- Bearing for one side of a hinged cover on a portable instrument. The cover is opened by hand through 110° for every job.
- Datum: inner face of an aluminium ear, x pointing outward through it.
- The ear has a straight bore of 6.5. The head of the axle lies in the same bore, from x = 4.1 outward.
- The axle is stainless steel with a journal of 3.96, and turns with the cover.
- The cover's plastic knuckle turns beside the ear, its face at x = -0.6. It must not rub on the ear or shift sideways by more than a few tenths.
- Worst load: 20 N on the open cover, 90 mm from the axis, against a stop 7.5 mm from it. That makes about 240 N, shared by two bushes.
- Outdoors, -10 to 50 °C, with no oiling in service.
- 3,000 a year.

Stainless steel turning straight in aluminium would tend to gall, so a phosphor bronze bush goes between them. At 120 N the pressure is 120 / (4 x 3.9) = 7.7 MPa, which is light for bronze in slow, occasional movement.

The body is 6.54 across, 0.04 over the ear's bore, so a press fit holds it. It is 3.8 long and ends 0.3 short of the axle's head. A chamfer at that end starts it into the ear.

The flange, 8 across and 0.5 thick, stops the bush at the right depth. It also takes the knuckle's side thrust and leaves it 0.1 of play.

The bore is 4.0 for the 3.96 journal. Pressing in will close it a little, so the fit has to be checked in the ear. Bore and outside are turned in one chucking, which keeps them concentric.

CAD program (CadQuery, mm):

```python
"""Hinge bush."""

import cadquery as cq

BUSH_BORE = 4.0
BUSH_SEAT_D = 6.5
BUSH_L = 3.8
BUSH_FLANGE = (8.0, 0.5)


def make_hinge_bush():
    """Pressed into an ear from inside as far as its flange, which takes the knuckle's thrust.

    Drawn about z, which is the brief's x: z = 0 is the ear's inner face, and z points outward.
    """
    r, flange, back = BUSH_SEAT_D / 2 + 0.02, BUSH_FLANGE[0] / 2, -BUSH_FLANGE[1]
    return (
        cq.Workplane("XZ")
        .polyline([
            (BUSH_BORE / 2, back),
            (flange, back),
            (flange, 0),
            (r, 0),
            (r, BUSH_L - 0.2),
            (r - 0.2, BUSH_L),
            (BUSH_BORE / 2, BUSH_L),
        ])
        .close()
        .revolve(360, (0, 0, 0), (0, 1, 0))
        .edges(cq.selectors.RadiusNthSelector(0))
        .chamfer(0.2)
    )


result = make_hinge_bush()
```
